Needed: the driven gear that passes a servo motor's torque to the hollow roll shaft of a robot's wrist. Positions are measured backward from the rear face of the shaft's bearing.

- Pinion: 33 teeth, module 2, 20° pressure angle, centre distance 100 mm, teeth from 16 to 34 mm.
- Reduction close to 2:1, backlash about 0.16 mm.
- Shaft: ground 70 mm seat from 0 to 6 mm; involute spline of 66 teeth, module 1, 25°, from 17 to 40 mm; circlip face at 33 mm.
- The gear must also hold the bearing's inner ring, which is 79 mm across, without touching the outer one.
- Screw heads and washers round the bearing stand up to 7.5 mm proud, between radii of 46 and 70 mm.
- 59 N m at peak and about 1,970 rpm, in grease.
- 1,500 a year.

A centre distance of 100 mm at module 2 leaves 67 teeth for this gear, a ratio of 2.03. At peak the teeth carry 59 / 0.067 = 880 N over a 16 mm face.

The pitch line runs at 13.8 m/s, so the flanks are ground after hardening. The blank is 16MnCr5, turned, broached, hobbed and case-hardened.

A 17 mm hub reaches forward to the bearing and keeps the teeth 9.5 mm clear of the screw heads. At 78 mm across, it touches the inner ring only. Its 70.04 mm bore centres the gear on the ground seat. The teeth stand over the spline, 22 mm behind the middle of that seat, so the spline carries their side load of 880 / cos 20° = 940 N as well as the torque, which is 59 / 0.033 = 1,790 N at its pitch circle. Its 66 flanks bear on 16 x 1.5 mm each; if only a quarter of them took both loads, 2,730 N on 396 mm² would be 7 MPa, which is little for steel. The spline runs under the teeth for their full 16 mm, and the flat rear face meets the circlip.

The part in CadQuery (millimetres):

```python
"""Roll gear. z = 0 is its flat rear face, at the circlip; z runs forward to the hub's end at 33, which meets the bearing."""

import math
import cadquery as cq

CHAMFER = 0.5
PLAY = 0.04  # between ground faces that slide together

WRIST_MODULE = 2
WHEEL_W = 16
WHEEL_TEETH = 67
WHEEL_X = 271
SHAFT_D = 70
SPLINE_TEETH = 66
SPLINE_MODULE = 1
REAR_BEARING_X = 304
HUB_D = 78
THINNING = 0.08  # half of a mesh's backlash


def polar(r, angle):
    return r * math.cos(math.radians(angle)), r * math.sin(math.radians(angle))


def half_tooth(module, teeth, pressure_angle, r, thinning):
    """Half the angle that an involute tooth takes at radius r."""
    alpha = math.radians(pressure_angle)
    roll = math.acos(module * teeth / 2 * math.cos(alpha) / r)
    return math.degrees((math.pi * module / 2 - thinning) / (module * teeth) + math.tan(alpha) - alpha - math.tan(roll) + roll)


def teeth_outline(plane, module, teeth, pressure_angle, dedendum, addendum, thinning=0):
    """Involute teeth all round, drawn on a workplane; one stands on +x."""
    radii = [module * (teeth / 2 + rise) for rise in (-dedendum, 0, addendum)]
    halves = [half_tooth(module, teeth, pressure_angle, r, thinning) for r in radii]
    step = 360 / teeth
    wire = plane.moveTo(*polar(radii[0], -halves[0]))
    for k in range(teeth):
        root, pitch, tip = ([polar(r, k * step + side * half) for side in (-1, 1)] for r, half in zip(radii, halves))
        wire = (
            wire.threePointArc(pitch[0], tip[0])
            .lineTo(*tip[1])
            .threePointArc(pitch[1], root[1])
            .lineTo(*polar(radii[0], (k + 1) * step - halves[0]))
        )
    return wire.close()


end = REAR_BEARING_X - WHEEL_X
tip_r = WRIST_MODULE * (WHEEL_TEETH + 2) / 2
hub_r = HUB_D / 2
bore_r = SPLINE_MODULE * (SPLINE_TEETH - 1) / 2
seat_r = (SHAFT_D + PLAY) / 2

# The turned blank, corners (radius, z)
blank = (
    cq.Workplane("XZ")
    .polyline([
        (bore_r + CHAMFER, 0),
        (tip_r - CHAMFER, 0),
        (tip_r, CHAMFER),
        (tip_r, WHEEL_W - CHAMFER),
        (tip_r - CHAMFER, WHEEL_W),
        (hub_r, WHEEL_W),
        (hub_r, end - CHAMFER),
        (hub_r - CHAMFER, end),
        (seat_r + CHAMFER, end),
        (seat_r, end - CHAMFER),
        (seat_r, WHEEL_W),
        (bore_r + CHAMFER, WHEEL_W),
        (bore_r, WHEEL_W - CHAMFER),
        (bore_r, CHAMFER),
    ])
    .close()
    .revolve(360, (0, 0), (0, 1))
)

# The spline broached in the bore
broach = teeth_outline(cq.Workplane("XY"), SPLINE_MODULE, SPLINE_TEETH, 25, 0.6, 1.15).extrude(WHEEL_W)

# The gaps between the gear's teeth
gaps = teeth_outline(
    cq.Workplane("XY").circle(WRIST_MODULE * (WHEEL_TEETH / 2 + 2)),
    WRIST_MODULE, WHEEL_TEETH, 20, 1.25, 1.05, THINNING,
).extrude(WHEEL_W)

result = blank.cut(broach).cut(gaps)
```
